A small geared motor drives the power feed of a surface grinder through a crank and a rocker. We need the link between them, for six machines a year.

Take the rocker's axis as datum. The rocker's pin circles it at 200 mm. The crank's axis lies 200 mm to the right and 198.3 mm above, and its pin has a throw of 26 mm. The rocker has to swing equally far to both sides of upright.

Both pins are shoulders 11.95 mm across and 16 mm long, and they stand on faces that lie in one plane. Bronze bushes run on them, with a bore of 12 mm, an outside diameter of 18.03 mm and a length of 15 mm; the link has to hold these.

The crank turns at 8 to 160 rpm, two shifts a day, inside a closed box. If the feed jams at mid-stroke, the motor's 9 N m at 26 mm put 346 N into the link.

The swing fixes the length. At its dead centres the crank's pin is 174 and 226 mm to the right of the rocker's axis, at the height of the rocker's pin. For an equal swing the rocker's pin must then be 26 mm to the left and 26 mm to the right. Both cases give 200 mm between the eyes.

As the two pins stand on one plane, the link can be flat. I have it laser-cut from C45 plate 15 mm thick, the length of the bushes, which leaves 1 mm of play on the shoulders. The eyes are drilled and reamed to 18 mm in a jig, so that the bushes press in square and at the right distance.

The outline is a plain slot shape, 232 mm long and 32 mm wide. That leaves 7 mm of steel round each bush. The jam load gives 346 / (2 × 7 × 15) = 1.6 MPa there. Nearer a dead centre the same torque pushes harder: with 5° between crank and link it is 346 / sin 5° = 4.0 kN, or 19 MPa. Closer still, the rocker's pin has only about 0.1 mm left to go, which the give of the parts takes up. C45 yields at some 340 MPa, so strength does not decide the width.

The link has no way for oil to reach the bushes, and in the closed box nobody can oil them from outside. At 160 rpm two shifts make 153,600 turns a day, on which plain bronze would run dry and wear out. So I have asked the designer of the bushes for sintered bronze soaked with oil, in the same sizes: 12 mm bore, 18.03 mm outside and 15 mm long. Even the 346 N of a jam, at the 0.1 m/s of 160 rpm, would give only 346 / (12 × 15) × 0.1 = 0.19 MPa m/s, about a tenth of what such bushes stand. They must not be reamed once they are in the link, as that smears their pores shut. The press fit narrows their bore by 0.03 mm at most, which leaves at least 0.02 mm of play on the pins.

The model, in CadQuery:

```python
"""Feed link. The origin is in the middle of the eye on the rocker's pin, on the link's face toward the rocker; x runs to the crank's eye."""

import cadquery as cq

LINK_LENGTH = 200
LINK_THICK = 15
PIVOT_SIZE = (12, 16)
LINK_BUSH, LINK_WIDTH = (PIVOT_SIZE[0], 18, LINK_THICK), 32

result = (
    cq.Workplane("XY")
    .center(LINK_LENGTH / 2, 0)
    .slot2D(LINK_LENGTH + LINK_WIDTH, LINK_WIDTH)
    .extrude(LINK_THICK)
    .pushPoints([(-LINK_LENGTH / 2, 0), (LINK_LENGTH / 2, 0)])
    .circle(LINK_BUSH[1] / 2)
    .cutThruAll()
)
```
